Needed 20,000 times a year, this part holds a cleaver's carbide wheel (20 mm across, 2.0 thick, 4.0 bore) upright on a carriage that runs 11 mm rearward; x is from the wheel's middle plane, y from the tool's front, z from the bench, carriage forward. The wheel's centre is at y 25.5, z 16.08, and its height must be adjustable to 0.01 mm. The carriage's side face is at x -3.6, with M2 threads for 3 x 2.5 mm shoulder screws at y 13.3, z 11 and y 39.2, z 15.6; an M3 x 0.5 screw pushes up at x -1.4, y 43.1, and an M2 screw can pull down at y 38.7. This part must also carry the tab of a sprung anvil (x -3.6 to -2.1, y 33.9 to 35.6, 0.7 N, dry) at z 24.6 or slightly less, and let it fall 1 mm after 9 to 10 mm of travel, for 48,000 cuts.

Fine height setting comes from tilting the part. The front shoulder screw is a close pivot in a 3.02 mm reamed hole, and the rear one runs in an upright slot. The M3 screw acts 29.8 mm behind the pivot and the wheel sits 12.2 mm behind it, so a turn gives 0.5 × 12.2/29.8 = 0.2 mm, and 0.01 mm is 18 degrees. The plate is 1.9 mm thick, which leaves 0.6 mm under the screw heads for wave washers that hold it flat. A lug takes the pull-down screw.

The wheel fits a 3.98 mm post against a 10 mm seat. The post ends 0.1 mm inside the wheel's face, so a washer clamps the wheel itself.

The top edge carries the tab. It ends at y 25.8, so the tab drops after 9.8 mm, and it falls 0.15 mm towards that end so that the carriage never lifts the anvil.

Post, plate and lug in one small steel piece suit metal injection moulding in 16MnCr5. The post is milled, and the rubbing edge case-hardened and ground.

CAD program (CadQuery, mm):

```python
"""Blade bracket."""

import cadquery as cq

FIBRE_Z = 26
PAD_PROUD = 0.03  # the cleaver's lower pads, which clamp the glass fibre, stand this far above FIBRE_Z
BLADE_D = 20
BLADE_T = 2
BLADE_Y, BLADE_Z, RIDGE_Z, RIDGE_START, RIDGE_END = 25.5, FIBRE_Z + PAD_PROUD + 0.05 - BLADE_D / 2, 24.6, 25.8, 37.3
RIDGE_FALL = 0.15  # the ridge falls towards its front, so the running carriage never has to lift the anvil
POST_D = 3.98
POST_END = 0.9
POST_SEAT_D = 10
CARRIAGE_X = (-9.5, -3.6)
CARRIAGE_Y = (10, 51.3)
BRACKET_X, BRACKET_Z, BRACKET_SCREWS, HEIGHT_SLOT = -1.7, 8.4, [(13.3, 11), (39.2, 15.6)], 0.9  # the front screw is the pivot
SHOULDER_D = 3
WAVE_D = 7
LOCK_SCREW = (-1.4, 38.7)
HEIGHT_SCREW = (-1.4, 43.1)
LUG_TOP = 11.4
PITCH = {2: 0.4}


def outline(*corners):
    """A sketch through corners (u, v) or (u, v, radius)."""
    points = [c[:2] for c in corners]
    sketch = cq.Sketch().polygon(points + points[:1])
    for u, v, radius in (c for c in corners if len(c) == 3):
        sketch = sketch.reset().vertices(cq.selectors.NearestToPointSelector((u, v, 0))).fillet(radius)
    return sketch.reset()


def bracket_blank():
    """Its top edge is the cam ridge. Wave washers hold it flat on the carriage. From below, the height screw tilts it about its reamed pivot,
    0.2 at the blade for each turn, and the lock screw draws it down onto the height screw."""
    x0, y0, (_, slot) = CARRIAGE_X[1], CARRIAGE_Y[0], BRACKET_SCREWS
    lug_y, ear_y, ear_z = (LOCK_SCREW[1] - 2.2, HEIGHT_SCREW[1] + 2), slot[0] + WAVE_D / 2, slot[1] + 3.2
    profile = outline(
        (y0, BRACKET_Z - 0.8, 2), (35, BRACKET_Z), (lug_y[1], BRACKET_Z), (lug_y[1], LUG_TOP),
        (ear_y, LUG_TOP + 2), (ear_y, ear_z, 2), (RIDGE_END, ear_z, 1),
        (RIDGE_END, RIDGE_Z, 0.5), (RIDGE_START, RIDGE_Z - RIDGE_FALL, 0.5), (RIDGE_START, 22.3, 0.5),
        (21, 21, 2), (16.4, 14.4, 1), (y0, 14.4, 2),
    )
    plate = cq.Workplane("YZ", origin=(x0, 0, 0)).placeSketch(profile).extrude(BRACKET_X - x0)
    lug = (
        cq.Workplane("YZ", origin=(BRACKET_X, lug_y[0], BRACKET_Z))
        .rect(lug_y[1] - lug_y[0], LUG_TOP - BRACKET_Z, centered=False)
        .extrude(LOCK_SCREW[0] + 2.2 - BRACKET_X)
    )
    blade_axis = cq.Workplane("YZ", origin=(BRACKET_X, BLADE_Y, BLADE_Z))
    seat = blade_axis.circle(POST_SEAT_D / 2).extrude(-BLADE_T / 2 - BRACKET_X, combine=False)
    post = blade_axis.circle(POST_D / 2).extrude(POST_END - BRACKET_X, combine=False)  # for the blade's 4.0 bore
    height_slot = (
        cq.Workplane("YZ", origin=(x0, *slot))
        .slot2D(HEIGHT_SLOT + SHOULDER_D + 0.4, SHOULDER_D + 0.4, 90)
        .extrude(2)
    )
    return plate.union(lug).union(seat).union(post).cut(height_slot)


post_thread = cq.Workplane("YZ", origin=(POST_END, BLADE_Y, BLADE_Z)).circle(2 / 2).extrude(-5.4)

pivot = cq.Workplane("YZ", origin=(BRACKET_X, *BRACKET_SCREWS[0])).circle((SHOULDER_D + 0.02) / 2).extrude(-2.5)

# M2 thread, tapping drill and drill point
tap_depth = 3.9
drill_d = 2 - PITCH[2]
drill_depth = tap_depth + 2 * PITCH[2]
lock_thread = (
    cq.Workplane("XZ", origin=(*LOCK_SCREW, BRACKET_Z))
    .polyline([
        (0, 0), (2 / 2, 0), (2 / 2, tap_depth), (drill_d / 2, tap_depth),
        (drill_d / 2, drill_depth), (0, drill_depth + 0.3 * drill_d),
    ])
    .close()
    .revolve(360, (0, 0, 0), (0, 1, 0))
)

result = bracket_blank().cut(post_thread).cut(lock_thread).cut(pivot)
```
